We need the wipeable face of a laboratory centrifuge's keypad. Operators wear gloves and must find the keys by touch.

It lies in a recess of 291.8 x 80.8 mm, corner radius 2.4, with walls 0.8 mm high. The datum is the middle of the recess floor: x right, y up, in mm.
- Nine switches lie under 10 mm holes in the floor: six from (-112, -23) at 33 pitch, and three at x = 125.5, y = -23, 1 and 25.
- A display glass, 195 x 12, is flush with the floor at (-29, 4.5) and must stay readable.
- An encoder bush, 7 across, rises 1 mm above the floor at (93, 4.5). A knob 26 across turns 1.2 mm above the floor.

Disinfectant is wiped over it daily. Volume: 150 a year.

Embossing-grade polyester film of 0.25 mm can be embossed hot and still flexes under a finger. One heated tool raises all nine keys; window, knob hole and outline are then routed.

Polyester also withstands the daily wiping with disinfectant. Polycarbonate does not: the amines and quaternary ammonium salts in many disinfectants crack it under stress, first in the embossed flanks that flex at every press. At 0.25 mm the polyester bends about as easily as polycarbonate of 0.3 mm.

The foil is 291 x 80 mm, which leaves 0.4 mm all round. In the 0.8 mm recess its edge lies 0.55 mm below the rim, where a wiping cloth does not catch it.

The keys rise 0.8 mm, so their tops stand 0.25 mm above the rim and can be felt. The six in the row are ovals of 21 x 12.5 mm with 12 mm of flat foil between them. The other three are 25 x 14 mm, with 10 mm between, and keep about 7 mm from the knob. Their flanks run in by 1.5 mm over the rise, a gentle slope for the film.

The window is open, so nothing dulls the display. The joint round the glass is then unsealed, so the cloth must be damp and not wet. The 9 mm hole leaves 1 mm round the encoder's bush.

The part in FreeCAD (millimetres):

```python
"""Key foil."""

import FreeCAD as App
import Part
from FreeCAD import Vector

FOIL, FOIL_CORNER, FOIL_T, FOIL_KNOB, KEY_RISE, KEY_WALL = (291, 80), 2, 0.25, 9, 0.8, 0.1  # embossing-grade polyester film; disinfectants crack polycarbonate
WINDOW_AT = (-29, 4.5)
WINDOW = (195, 12)
WINDOW_CORNER = 1.5
KEYS = [(-112 + 33 * k, -23, 21, 12.5) for k in range(6)] + [(125.5, -23 + 24 * k, 25, 14) for k in range(3)]  # x, y, width, height
KNOB_AT = (93, 4.5)


def rounded(w, h, r, x=0, y=0):
    box = Part.makeBox(w, h, FOIL_T, Vector(x - w / 2, y - h / 2, 0))
    return box.makeFillet(r, [e for e in box.Edges if e.BoundBox.ZLength > FOIL_T / 2])


def key_pads(z, grow):
    """The keys' embossed ovals, as they stand on a face at z."""
    def oval(x, y, w, h, up):
        ellipse = Part.Ellipse(Vector(x, y, z + up * KEY_RISE), w / 2 + grow - up * 1.5, h / 2 + grow - up * 1.5)
        return Part.Wire([ellipse.toShape()])

    return [Part.makeLoft([oval(*key, 0), oval(*key, 1)], True, True) for key in KEYS]


foil = rounded(*FOIL, FOIL_CORNER)
foil = foil.fuse(key_pads(FOIL_T, 0)).removeSplitter()
foil = foil.cut(key_pads(0, -KEY_WALL))
foil = foil.cut(rounded(*WINDOW, WINDOW_CORNER, *WINDOW_AT))
foil = foil.cut(Part.makeCylinder(FOIL_KNOB / 2, FOIL_T, Vector(*KNOB_AT, 0)))

result = foil
Part.show(result)
```
